Rain must stay out of a battery box whose opening runs over three faces. From the opening's lower edge, the back wall rises 128 mm; a 45 degree face then leads 68 mm forward and up to the roof, where the opening goes on for 62 mm. It is 400 mm wide. The box's two folds there are rounded to 12 mm outside. Below the edge the wall stays flat for 16 mm.

Design its lid. Foam tape, 4.5 mm thick and up to 20 wide, is stuck round the opening. M5 threaded bushes stand 3.1 mm proud at 210 mm each side of the middle: 11 and 94 mm up the back wall, and 50 mm up the sloping face.

A load tray hangs 33 mm above the roof, so no tool gets in there. The lid comes off towards the rear at each battery change, by one person with one key. 100 a year.

The lid is one sheet of 2 mm DC01 with two folds, which follows back, slope and roof in one piece, so there is no joint to leak. It seats on the bushes at 3.1 mm and squeezes the 4.5 mm foam there by 31 percent, however hard the screws are turned.

It laps the opening by 20 mm at sides and roof. Below it laps 14 mm, within the flat of the wall, and sheds water over the sill.

Six M5 screws hold back and slope. The roof flap has none, as no key reaches it. Its fold is made 3 degrees tighter than it sits, so the flap springs down on the foam when the slope's screws are drawn up. The holes are 6.5 mm to allow for the spread across the folds. Corners are rounded to 6 mm for the hands.

CAD program (build123d, mm):

```python
"""Service cover. Closes the back of the housing. No driver reaches its roof flap under the tray, so that is sprung down onto the gasket by its fold.
The lid is drawn as it sits, with that fold at 45 degrees; it is made at 48.
x runs forward, z up, and y = 0 is the middle; the opening's lower edge is at x = -542, z = 251"""

from build123d import *

SIDES = (-1, 1)
M5_LOOSE = 6.5
SKIN_T = 2
SKIN_R = 10
HOUSING_REAR = -542
HOUSING_CHAMFER = 68
HOUSING_TOP = 447
SLANT_L = 200
TOP_SEAM_X = -412
OPENING_W, OPENING_Z = 400, 251
COVER_LAP = 20
COVER_SILL = 14
GASKET_GAP = 3.1
COVER_SCREW_Z, COVER_SCREW_UP = (262, 345), 50
CROWN = (HOUSING_REAR + HOUSING_CHAMFER, HOUSING_TOP)
NAPE = (HOUSING_REAR, HOUSING_TOP - HOUSING_CHAMFER)
ON_BACK = Location((HOUSING_REAR, 0, 0), (0, -90, 0))
ON_CHAMFER = Location((NAPE[0], 0, NAPE[1]), (0, -45, 0))
COVER_SCREWS = [face * Pos(u, side * (OPENING_W + COVER_LAP) / 2, 0) for side in SIDES
                for face, u in [*[(ON_BACK, z) for z in COVER_SCREW_Z], (ON_CHAMFER, COVER_SCREW_UP)]]


def shifted(points, d):
    """The polyline that runs d to the left of the given one."""
    ways = [(Vector(b) - Vector(a)).normalized() for a, b in zip(points, points[1:])]
    lefts = [Vector(-w.Y, w.X) for w in (ways[0], *ways, ways[-1])]
    return [tuple(Vector(p) + (a + b) * (d / (1 + a.dot(b))))[:2] for p, a, b in zip(points, lefts, lefts[1:])]


def nearest(sketch, point):
    return sketch.vertices().sort_by_distance((*point, 0))[0]


def folded(points, t, r, plane):
    """Section of a folded sheet that lies to the left of the points, with inside radius r."""
    other = shifted(points, t)
    with BuildSketch(plane) as section:
        Polygon(*points, *other[::-1], align=None)
        for a, b, c, inner in zip(points, points[1:], points[2:], other[1:]):
            left = (Vector(b) - Vector(a)).cross(Vector(c) - Vector(b)).Z > 0
            fillet(nearest(section, inner), r if left else r + t)
            fillet(nearest(section, b), r + t if left else r)
    return section.sketch


def opening():
    """Block that takes the service opening out of back, chamfer and roof."""
    with BuildPart() as block:
        with Locations((TOP_SEAM_X, 0, OPENING_Z)):
            Box(SLANT_L, OPENING_W, HOUSING_TOP, align=(Align.MAX, Align.CENTER, Align.MIN))
    return block.part


gap = GASKET_GAP
t = SKIN_T
hole = M5_LOOSE
frame = False

line = shifted([(HOUSING_REAR, OPENING_Z - COVER_SILL), NAPE, CROWN, (TOP_SEAM_X + COVER_LAP, HOUSING_TOP)], gap)
with BuildPart() as sheet:
    extrude(folded(line, t, SKIN_R + SKIN_T + gap, Plane.XZ), OPENING_W / 2 + COVER_LAP, both=True)
    fillet([e for e in sheet.edges().filter_by(GeomType.LINE) if abs(e.length - t) < 0.01], 6)
    if frame:
        add(opening(), mode=Mode.SUBTRACT)
    with Locations(*COVER_SCREWS):
        Cylinder(hole / 2, 20, mode=Mode.SUBTRACT)

result = sheet.part
```
